This board is the long left wall of a football table's lower box, and players take the balls out through it. Heights z are from the floor, y from mid-length.

Its outer face is 367 mm from the table's centre line; the cross boards reach 355. At each end these are:
- upright end: y 727–745, z 672–761
- sloping end: 18 thick, its underside falling from (745, 672) to (525, 545)
- floor: z 539–554, out to y 525
- bulkhead: y 200–218, from the floor to z 755

A hinged top rests on it at z 762; its hinges take M6 bolts at z 742, 18 either side of y 0 and ±600. Leg shoulders carry it at z 531, y 377–522, with M8 bolts at (380, 590), (470, 590) and (400, 650).

Balls of 35 mm arrive on a tray between the bulkheads, floor at z 573, ending 348 from the centre line. Load: 950 N over one leg. Dry rooms; 2,000 a year.

The tray leaves 19 mm for the board, so I use 18 mm MDF, sawn, routed and wrapped in foil. The cross boards reach 12 mm from the outer face, which makes their housings 6 mm deep, a third of the thickness. They have 0.1 mm of room on each face, and 3.2 mm radius reliefs in their closed corners so that square board ends seat fully.

The bottom edge is level out to y 535, past the leg shoulders at 522, so each shoulder bears along its whole length. From there a curve sweeps up to the ends and covers the sloping boards.

The pickup opening is 360 x 80 mm, which stays 20 mm clear of each bulkhead. Its sill, at 590 mm, stands 17 mm above the tray: about half a ball, enough to stop one and still leave it easy to grasp. The 25 mm corner radii are kind to wrists. Leg and hinge bolts pass through plain 9 and 6.6 mm holes.

The model, in FreeCAD:

```python
"""Left lower side, lying on its outer face.

x runs along the table from mid-length, y up from the bottom edge, which is 531 above the floor,
and z from the outer face into the box.
"""

from math import cos, radians, sin, tan

import FreeCAD as App
import Part
from FreeCAD import Vector

BOARD = 18
THIN = 15
END = 745
SEAM = 762
HOUSING = 6
FIT = 0.1
RELIEF = 3.2
KNEE_Z, SLOPE, SLOPE_Z, FLOOR_Z = 672, 30, 545, 554
FLOOR_END = END - (KNEE_Z - SLOPE_Z) / tan(radians(SLOPE))
COVE = [(760, 655), (660, 612), (535, 531)]
BULKHEAD_Y = 200
PICKUP, PICKUP_Z = (360, 80), 630  # opening in the left side
PICKUP_R = 25
LEG_BOLTS = [(470, 590), (380, 590), (400, 650)]
HINGE_YS = (-600, 0, 600)
HINGE_BOLTS = [(-18, 20), (18, 20)]
M6_HOLE, M8_HOLE = 6.6, 9
BOTH = (-1, 1)


def paired(points):
    return [(way * x, y) for x, y in points for way in BOTH]


def mirrored(points):
    return [(-x, y) for x, y in reversed(points)]


def face_of(height, base, points):
    """A board's face, on which heights count from the floor; the board's lower edge is at base."""
    return [Vector(x, y - base, height) for x, y in points]


def relief_centre(corner, inward, half_angle):
    """Centre of the cutter's relief in a closed corner, along the corner's inward bisector."""
    reach = RELIEF - FIT - FIT / sin(radians(half_angle))
    return (corner[0] + reach * cos(radians(inward)), corner[1] + reach * sin(radians(inward)))


KNEE_INSIDE = (END - BOARD, KNEE_Z + BOARD * tan(radians(45 - SLOPE / 2)))
FLOOR_CORNER = (FLOOR_END, FLOOR_Z - THIN)
KNEE_CORNER = (END, KNEE_Z)
SLOPE_CORNER = (FLOOR_END, SLOPE_Z + BOARD / cos(radians(SLOPE)))

# One seat for the boards that meet: floor, slope, end and bulkhead
TUB_HALF = [
    FLOOR_CORNER,
    (FLOOR_END, SLOPE_Z),
    KNEE_CORNER,
    (END, SEAM),
    (END - BOARD, SEAM),
    KNEE_INSIDE,
    SLOPE_CORNER,
    (FLOOR_END, FLOOR_Z),
    (BULKHEAD_Y + BOARD, FLOOR_Z),
    (BULKHEAD_Y + BOARD, SEAM),
    (BULKHEAD_Y, SEAM),
    (BULKHEAD_Y, FLOOR_Z),
]
RELIEFS = [
    relief_centre(FLOOR_CORNER, 135, 45),
    relief_centre(KNEE_CORNER, 90 + (90 + SLOPE) / 2, (90 + SLOPE) / 2),
    relief_centre(SLOPE_CORNER, SLOPE - (90 + SLOPE) / 2, (90 + SLOPE) / 2),
]

(tip, _), _, (_, base) = COVE
top = face_of(0, base, [(-tip, SEAM), (tip, SEAM)])
cove = face_of(0, base, COVE)
cove_back = face_of(0, base, mirrored(COVE))

outline = Part.Wire([
    Part.LineSegment(top[0], top[1]).toShape(),
    Part.LineSegment(top[1], cove[0]).toShape(),
    Part.Arc(*cove).toShape(),
    Part.LineSegment(cove[2], cove_back[0]).toShape(),
    Part.Arc(*cove_back).toShape(),
    Part.LineSegment(cove_back[2], top[0]).toShape(),
])
side = Part.Face(outline).extrude(Vector(0, 0, BOARD))

width, height = PICKUP
pickup_corner = face_of(0, base, [(-width / 2, PICKUP_Z - height / 2)])[0]
pickup = Part.makeBox(width, height, BOARD, pickup_corner)
upright = [e for e in pickup.Edges if abs(e.tangentAt(e.FirstParameter).z) > 0.9]
pickup = pickup.makeFillet(PICKUP_R, upright)

tub = face_of(BOARD, base, TUB_HALF + mirrored(TUB_HALF))
seat = (
    Part.Face(Part.makePolygon(tub + tub[:1]))
    .makeOffset2D(FIT, join=2)
    .extrude(Vector(0, 0, -HOUSING))
)
reliefs = [
    Part.makeCylinder(RELIEF, HOUSING, centre)
    for centre in face_of(BOARD - HOUSING, base, paired(RELIEFS))
]

side = side.cut(pickup).cut(seat.fuse(reliefs))

leg_holes = [
    Part.makeCylinder(M8_HOLE / 2, BOARD, centre)
    for centre in face_of(0, base, paired(LEG_BOLTS))
]
hinge_bolts = [(y + dy, SEAM - dz) for y in HINGE_YS for dy, dz in HINGE_BOLTS]
hinge_holes = [
    Part.makeCylinder(M6_HOLE / 2, BOARD, centre)
    for centre in face_of(0, base, hinge_bolts)
]
side = side.cut(leg_holes + hinge_holes)

result = side.removeSplitter()
Part.show(result)
```
